This piece joins a compass needle to its agate bearing, and it must be light, non-magnetic and fixed for good, because the needle's balance depends on it. Heights are from the needle's underside: the needle is glass-hard steel, 0.4 mm thick, with a 3.3 mm hole in a 7 mm boss. The agate is 1.95 mm across and 1.2 mm thick, with its cup's apex 0.75 mm above its lower face, and should sit as high as it can so that the needle hangs level on a 1 mm pivot that comes up from below. When the needle is locked, a sleeve with a 45 degree nose, 1.5 mm across at its tip, lifts and centres this piece from below and holds it against glass at 2.4 mm; yearly need, 2,000.

The needle is too hard to deform, so the hub is staked to it. Brass C260 is ductile enough for its tail to be spread to 4 mm under the 3.3 mm hole. A 6.2 mm flange, 0.4 mm thick, clamps from above, and a 3.2 mm shank locates the needle.

A slim crown, tapering from 3.6 to 3 mm, rises to 2.4 mm, where it meets the glass. The agate is cemented in a 2 mm pocket with its top 0.1 mm below the crown, so the glass never presses on it. The cup's apex is then 1.1 + 0.75 = 1.85 mm above the needle's underside, well over the centre of gravity.

The 1.7 mm throat leaves 0.35 mm round the pivot for the needle to tilt. Its mouth is coned at 45 degrees by the staking punch, to match the sleeve's nose. The hub is turned from bar and chrome plated, over electroless nickel with at least 11% phosphorus, because ordinary bright nickel is magnetic and, if magnetised askew, would shift the needle's reading. The tail is masked from the plating, which would crack and flake there when the tail is spread.

The program draws the hub as staked. A 4 mm tail can't pass the needle's hole, so it is turned plain, 3.2 mm across with the 1.7 mm throat, and stands 0.52 mm below the needle: the spread tail's 2.97 mm³ over the plain tail's section of 5.77 mm².

CAD program (CadQuery, mm):

```python
"""Hub. The crown holds the jewel high, so that the needle hangs well under the point. The tail is drawn as staked under the needle; it is turned plain, to SHANK_D."""

import cadquery as cq

LEAD = 0.2
HUB_D = 6.2
CROWN_FOOT = 3.6
CROWN_D = 3
JEWEL_D = 2
NEEDLE_T = 0.4
HUB_H = 2.4
HUB_T = 0.4
SHANK_D = 3.2
STAKE_D = 4
STAKE_T = 0.3
JEWEL_T = 1.2
THROAT_D = 1.7
THROAT_CONE = 0.2
JEWEL_Z = HUB_H - JEWEL_T - 0.1

flange = NEEDLE_T + HUB_T

# half section: radius, height
profile = [
    (STAKE_D / 2, -STAKE_T),
    (STAKE_D / 2, 0),
    (SHANK_D / 2, 0),
    (SHANK_D / 2, NEEDLE_T),
    (HUB_D / 2, NEEDLE_T),
    (HUB_D / 2, flange - LEAD),
    (HUB_D / 2 - LEAD, flange),
    (CROWN_FOOT / 2, flange),
    (CROWN_D / 2, HUB_H),
    (JEWEL_D / 2, HUB_H),
    (JEWEL_D / 2, JEWEL_Z),
    (THROAT_D / 2, JEWEL_Z),
    # the staking punch's pilot keeps the throat open and cones its mouth
    (THROAT_D / 2, THROAT_CONE - STAKE_T),
    (THROAT_D / 2 + THROAT_CONE, -STAKE_T),
]

result = cq.Workplane("XZ").polyline(profile).close().revolve(360, (0, 0), (0, 1))
```
